When our lifting arm comes down fully, its lower link lands on a rubber-like buffer, and just before that it presses a small air valve. We need the seat that holds both.

Take the buffer's axis as datum.
- Buffer: 50 mm across, 40 mm high, stud M10 x 28.
- Valve: thread M22 x 1.5, 14 mm long, under a hexagon collar of 27 mm across flats. Its axis is 41 mm to the side, parallel to the buffer's, and its collar rests in the same plane as the buffer's base.
- Support: the edge of a 12 mm steel rib, centred under the buffer and running square to the line between the two axes. It is notched for the stud.

With the air gone and a full load in the tool, the link presses on the buffer with about 6.5 kN. Painted, indoors, 24 a year.

One flat plate puts both seats in one plane, so the valve's height relative to the buffer needs no adjustment. It is laser-cut from S235, tapped M10 and M22 x 1.5, and welded to the rib.

Thickness follows from the threads rather than from bending. At 12 mm the M10 stud has 1.2 diameters of engagement and the valve has eight turns. In bending, half of the 6.5 kN acts about 4.6 mm outside the rib's face: 15 N m on a 60 x 12 section, or 10 MPa.

The plate is 60 mm wide, which leaves 5 mm round the 50 mm buffer. It runs 22 mm past the valve's axis, so the collar's corners, at 15.6 mm, are fully supported. That makes it 93 mm long. The corners are rounded to 12 mm.

CAD program (OpenSCAD, mm):

```openscad
// Rest plate. It carries the buffer, over the origin, and the air valve beside it, both on its top face.

$fn = 96;

REST_W = 60;
REST_T = 12;
LIMIT_THREAD = 22;
BOTTOM_VALVE_Y = 41;
BUFFER_STUD = 10;

eps = 0.01;

// Rectangle with round corners, centred in x, its low side on the x axis
module rounded_rectangle(w, h, r) {
    translate([-w / 2, 0])
        offset(r)
            offset(delta = -r)
                square([w, h]);
}

// Round holes through the plate
module holes(d, places) {
    for (p = places)
        translate([p[0], p[1], -eps])
            cylinder(d = d, h = REST_T + 2 * eps);
}

difference() {
    linear_extrude(REST_T)
        translate([0, -REST_W / 2])
            rounded_rectangle(REST_W, REST_W / 2 + BOTTOM_VALVE_Y + LIMIT_THREAD, REST_T);
    holes(BUFFER_STUD, [[0, 0]]);
    holes(LIMIT_THREAD, [[0, BOTTOM_VALVE_Y]]);
}
```
